The skirt closes the underside and lower flanks of a white indoor robot. Coordinates: x rearward from the drive axle, y sideways, z up from the floor; 1,500 a year.
- Bottom plate: underside at z 70, M4 threads at (-222, ±27), (-100, ±150), (222, ±60).
- Shell above: oval, x -252 to 250, y ±214 at x 60. Its lower edge runs at z 46 ahead of x -103, climbs to 118 at x -43 and stays there; its lip is 1.4 mm thick, 2.4 in front.
- Drive wheels: 165 x 45, at y ±168, moving 10 up and 6 down.
- Castors sweep 109 mm circles at (-172, ±100), moving 9 rearward, and (172, ±112).
- Rear service opening: 200 wide, z 73 to 184.
- Floor sensors, 10 mm, at (-229, 0) and (228, ±80); the front one within 15 mm of the floor.
- Ramps of 5 degrees, mop water, removal from below.

A pan with many openings and a visible flank suits one moulding in white ABS, with 3 mm walls and draft towards the open top.

The floor lies at z 20. Only the front sensor needs to be lower, so it gets a small pod at z 12. At the foot of a 5 degree ramp the floor rises about 8 mm under the pod, 91 mm ahead of the castor's contact. Castor and drive wheel share a rocking arm, so the nose climbs less than the castor, and the floor gains about 2 mm more before the drive wheels reach the ramp. Of the 12 mm about 2 mm are left, so it just clears.

Six cups rise to the bottom plate and sink the screw heads. Their holes are 5 mm for M4, which takes up the scatter in moulding shrinkage over half a metre; the shrinkage itself, about 2 mm, is allowed for in the mould.

The wheel openings are 152 x 54 mm and leave 4.5 mm beside the tyre. The rear castors get 112 mm holes; the front ones 117 mm, lengthened by 7 mm for their movement. The upper edge ends in a tongue about 5 mm high behind the shell's lip, so water running down stays outside. A 12 mm drain in the middle lets out what gets into the pan, but not what gets into the pod: its floor lies 8 mm below the pan's, and the front sensor fills the hole in it, so water would stand 8 mm deep round the sensor. The pod therefore has a 6 mm drain of its own at (-217, 0), through its rear edge, 1 mm clear of the sensor's 16 mm body.

CAD program (build123d, mm):

```python
"""Skirt."""

import functools
import math
from bisect import bisect
from itertools import accumulate
from build123d import *

WALL = 3  # moulded shells
SEAM = 0.4  # between two shells
LAP, LAP_LIP, LAP_PLAY = 5, 1.4, 0.3  # at a seam the lower shell's tongue rises behind the upper shell's lip
DRAFT = 1
FAR = 400  # reaches past any shell
SIDES = (-1, 1)  # left, right
BASE_ROWS = [(10, -253, 251, 215, 60, 0.80, 0.78), (230, -250, 248, 212, 60, 0.80, 0.78)]
SKIRT_ROWS = [(10, -250, 248, 212, 60, 0.80, 0.78), (160, -252, 250, 214, 60, 0.80, 0.78)]
PARTING_BLEND = 0.03
SKIRT_Z, SKIRT_EDGE = 20, 5
BASE_SEAM = [(-103, 46), (-43, 118)]  # low in front, high behind
BASE_SEAM_R = 40
NOSE_LIP, NOSE_LIP_X = 2.4, -80  # the lip is thicker in front, where the skirt stands further in
POD_X, POD_D, POD_Z, POD_HOLE = -229, 28, 12, 10.2  # cliff sensor under the front edge
POD_DRAIN_X, POD_DRAIN_D = -217, 6  # through the pod's rear edge, beside the sensor; the pod lies lower than the pan's drain
REAR_CLIFFS = [(228, s * 80) for s in SIDES]  # they lead the rear castors when the robot backs up
SKIRT_CUPS = [(x, s * y) for x, y in ((-222, 27), (-100, 150), (222, 60)) for s in (1, -1)]
SKIRT_CUP_D, SKIRT_HOLE = 16, 5  # M4, with play for the moulding
WHEEL_WELL = (152, 54, 8)
FRONT_WELL, WELL_SWING, REAR_WELL, DRAIN_D = 117, 7, 112, 12  # a front castor moves aft as its arm lets it down
FLOOR_Z, FLOOR_T = 70, 4
FLOOR_TOP = FLOOR_Z + FLOOR_T
WHEEL_Y = 168
ARM_Y = 100
ARM_REACH = 82
ARM_LEAD = 90
PIVOT_X = -ARM_REACH
CASTORS = [(x, s * y) for x, y in ((PIVOT_X - ARM_LEAD, ARM_Y), (172, 112)) for s in SIDES]  # on the arms, on the bottom plate
CARRIER, CARRIER_X, CARRIER_Z, CARRIER_R, CARRIER_PLAY = (199, 110, WALL), 236, 128.5, 6, 0.5
UP = (0, 0, 1)
DOWN = (0, 0, -1)


def between(rows, z):
    """The row at height z, on curves that pass through the given rows and never overshoot them."""
    z = min(max(z, rows[0][0]), rows[-1][0])
    rates = [[(v - u) / (b[0] - a[0]) for u, v in zip(a, b)] for a, b in zip(rows, rows[1:])]
    slopes = [rates[0], *([2 * p * q / (p + q) if p * q > 0 else 0 for p, q in zip(a, b)] for a, b in zip(rates, rates[1:])), rates[-1]]
    k = min(bisect([r[0] for r in rows], z), len(rows) - 1) - 1
    h = rows[k + 1][0] - rows[k][0]
    t = (z - rows[k][0]) / h
    return [(1 + 2 * t) * (1 - t) ** 2 * a + t * (1 - t) ** 2 * h * p + t * t * (3 - 2 * t) * b + t * t * (t - 1) * h * q
            for a, b, p, q in zip(rows[k], rows[k + 1], slopes[k], slopes[k + 1])]


def section(rows, z, inset=0, lean=0):
    """The outline at height z, inset square to the skin: a front and a rear half that meet at the widest line."""
    near = [(between(rows, z + inset * math.sin(a)), inset * math.cos(a)) for a in (math.radians(d) for d in range(-80, 81, 4))]
    most, least = (max, min) if inset >= 0 else (min, max)
    front, rear, half = most(r[1] + d for r, d in near), least(r[2] - d for r, d in near), least(r[3] - d for r, d in near)
    mid, *fullness = between(rows, z)[4:]
    edges = []
    for tip, full in zip((front, rear), fullness):
        reach = 3 * full * (tip - mid)
        side, nose = Vector(mid, half, z), Vector(tip, 0, z)
        leave, arrive = Vector(reach, -abs(reach) * math.tan(math.radians(lean))), Vector(0, -3 * full * half)
        knots = [(0, side, Vector(reach, 0))]
        if lean:  # the flank takes up its lean just past the widest line
            t = PARTING_BLEND
            knots.append((t, side + (nose - side) * t * t * (3 - 2 * t) + leave * t * (1 - t) ** 2 + arrive * t * t * (t - 1),
                          (nose - side) * 6 * t * (1 - t) + leave * (1 - t) * (1 - 3 * t) + arrive * t * (3 * t - 2)))
        knots += [(1, nose, arrive), *((2 - t, Vector(p.X, -p.Y, z), Vector(-v.X, v.Y)) for t, p, v in knots[::-1])]
        steps, points, tangents = map(list, zip(*knots))
        edges.append(Edge.make_spline(points, tangents, parameters=steps, scale=False))
    return Wire(edges)


def skin(rows, inset=0, count=2, lean=0, bottom=None, top=None):
    """A solid lofted through count sections at even steps along the skin."""
    z0, z1 = rows[0][0] if bottom is None else bottom, rows[-1][0] if top is None else top
    fine = [between(rows, z0 + (z1 - z0) * k / 400) for k in range(401)]
    run = [0, *accumulate(math.hypot(b[0] - a[0], b[1] - a[1], (b[2] - a[2]) / 2, b[3] - a[3]) for a, b in zip(fine, fine[1:]))]
    heights = []
    for s in (run[-1] * k / (count - 1) for k in range(count)):
        i = min(bisect(run, s), 400) - 1
        heights.append(fine[i][0] + (fine[i + 1][0] - fine[i][0]) * (s - run[i]) / (run[i + 1] - run[i]))
    return Solid.make_loft([section(rows, z, inset, lean) for z in heights])


def rounded(solid, end, radius):
    """The solid with the edge of its lowest (0) or highest (-1) face rounded."""
    return solid.fillet(radius, solid.faces().sort_by(Axis.Z)[end].edges())


def across(points, radius=0, round_at=(), grow=0, width=2 * FAR):
    """A side view (x, z), with the corners round_at rounded, drawn across y."""
    with BuildPart() as prism:
        with BuildSketch(Plane.XZ) as view:
            with BuildLine():
                Polyline(*points, close=True)
            make_face()
            if round_at:
                fillet([view.vertices().sort_by_distance(points[k])[0] for k in round_at], radius)
            if grow:
                offset(amount=grow, kind=Kind.INTERSECTION)
        extrude(amount=width / 2, both=True)
    return prism.part


def taper(point, way, d, length, draft=DRAFT):
    """A boss or pin of diameter d at point, which widens by its draft along way."""
    plane = Plane(point, z_dir=way)
    return Solid.make_cone(d / 2, d / 2 + length * math.tan(math.radians(draft)), length, plane) if draft else Solid.make_cylinder(d / 2, length, plane)


def slab(plane, size, radius, z0, z1, draft=0):
    """A rectangle with round corners (round ends, if radius is None) on the plane, from z0 to z1, which widens by its draft toward z1."""
    with BuildPart() as part:
        with BuildSketch(plane.offset(z0)):
            SlotOverall(*size) if radius is None else RectangleRounded(*size, radius)
        extrude(amount=z1 - z0, taper=-draft)
    return part.part


def grown(size, by):
    return size[0] + 2 * by, size[1] + 2 * by


def under_seam(lift):
    (x0, z0), (x1, z1) = BASE_SEAM
    return across([(-FAR, z0 + lift), (x0, z0 + lift), (x1, z1 + lift), (FAR, z1 + lift), (FAR, -FAR), (-FAR, -FAR)], BASE_SEAM_R, (1, 2))


def base_lap(play):
    """The rebate in the base shell's lower edge; less the play, the room for the skirt's tongue."""
    behind = Solid.make_box(FAR, 2 * FAR, FAR, Plane((NOSE_LIP_X + play, -FAR, 0)))
    return under_seam(LAP + SEAM - play) & (skin(BASE_ROWS, NOSE_LIP + play) + (skin(BASE_ROWS, LAP_LIP + play) & behind))


CARRIER_PLANE = Plane.YZ.shift_origin((0, 0, CARRIER_Z))


def carrier_notch(grow=0):
    """The service opening, which the skirt and the base shell share."""
    return slab(CARRIER_PLANE, grown(CARRIER, CARRIER_PLAY + grow), CARRIER_R + CARRIER_PLAY, CARRIER_X - 2, FAR)


@functools.cache
def skirt_body(inset):
    """The skirt's pan, with the pod and the six cups that carry it."""
    with BuildPart() as body:
        add(rounded(skin(SKIRT_ROWS, inset, bottom=SKIRT_Z + inset), 0, SKIRT_EDGE - inset))
        add(rounded(taper((POD_X, 0, POD_Z + inset), UP, POD_D - 2 * inset, 15, 2), 0, SKIRT_EDGE - inset))
        add([taper((x, y, FLOOR_Z - WALL + inset), DOWN, SKIRT_CUP_D - 2 * (WALL - inset), FLOOR_Z, 1.5) for x, y in SKIRT_CUPS], mode=Mode.SUBTRACT)
    return body.part


def skirt_side(lift=0):
    """The room that the skirt may take: under the seam, and round the cups that rise past it."""
    return under_seam(lift) + [taper((x, y, SKIRT_Z), UP, SKIRT_CUP_D + 2 * WALL, FLOOR_TOP - SKIRT_Z, 0) for x, y in SKIRT_CUPS]


with BuildPart() as skirt:
    add(skirt_body(0))
    add(skirt_body(WALL), mode=Mode.SUBTRACT)
    add(skirt_side() + base_lap(LAP_PLAY), mode=Mode.INTERSECT)
    with BuildSketch():
        with GridLocations(0, 2 * WHEEL_Y, 1, 2):
            RectangleRounded(*WHEEL_WELL)
        with Locations(*[(x + WELL_SWING / 2, y) for x, y in CASTORS[:2]]):
            SlotCenterToCenter(WELL_SWING, FRONT_WELL)
        with Locations(*CASTORS[2:]):
            Circle(REAR_WELL / 2)
        with Locations((POD_X, 0), *REAR_CLIFFS):
            Circle(POD_HOLE / 2)
        with Locations(*SKIRT_CUPS):
            Circle(SKIRT_HOLE / 2)
        Circle(DRAIN_D / 2)
        with Locations((POD_DRAIN_X, 0)):
            Circle(POD_DRAIN_D / 2)
    extrude(amount=FLOOR_TOP, mode=Mode.SUBTRACT)
    add(carrier_notch(), mode=Mode.SUBTRACT)

result = skirt.part
```
